Twelve pivots in a wooden toy gripper all use this one part, which makes 240,000 a year. It passes through two 2.5 mm plywood layers, gripped by a 1.9 mm hole in one and turning in a 2.2 mm hole in the other, with up to 0.45 mm of play between them, and a 3.5 mm long plastic ring of 1.9 mm bore is pushed on behind. Sideways load reaches 14 N between the layers, children press it in by hand in rooms that may be damp, and at one place only 2 mm is free above the wood on the headed side.

The longest stack is 5 + 0.45 + 3.5 = 8.95 mm. A 12 mm shank leaves 3 mm past the ring, enough to start the ring squarely by hand.

The 2 mm shank fits both holes. Taking the whole 14 N over the 2.95 mm between the layers' middles at full play gives 41 N mm, or 53 MPa, which is low for steel.

At this volume the part is cold-headed from C10C wire. The head, 3.6 mm across and 1 mm high, uses about 2.4 mm of wire, or 1.2 diameters, so one blow forms it. It covers the 2.2 mm hole by 0.7 mm all round and leaves 1 mm free where space is tightest.

A 0.5 mm chamfer leads the end into wood and ring. Tumbling takes off burrs, and zinc plating resists damp.

The part in build123d (millimetres):

```python
"""Pin. The head bears on z = 0, and the shank points down."""

from build123d import *

PIN_D, PIN_LENGTH, PIN_LEAD_IN = 2, 12, 0.5
PIN_HEAD_D, PIN_HEAD_HEIGHT, PIN_HEAD_RIM, PIN_FILLET = 3.6, 1, 0.5, 0.2


def corners_at(sketch, *points):
    return [sketch.vertices().sort_by_distance(Vector(point))[0] for point in points]


shank, head = PIN_D / 2, PIN_HEAD_D / 2
with BuildPart() as pin:
    with BuildSketch(Plane.XZ) as section:
        with BuildLine():
            Polyline((0, PIN_HEAD_HEIGHT), (0, -PIN_LENGTH), (shank - PIN_LEAD_IN, -PIN_LENGTH), (shank, PIN_LEAD_IN - PIN_LENGTH),
                     (shank, 0), (head, 0), (head, PIN_HEAD_RIM))
            TangentArc((0, PIN_HEAD_HEIGHT), (head, PIN_HEAD_RIM), tangent=(1, 0))
        make_face()
        fillet(corners_at(section, (shank, 0), (head, 0), (head, PIN_HEAD_RIM)), PIN_FILLET)
    revolve(axis=Axis.Z)

result = pin.part
```
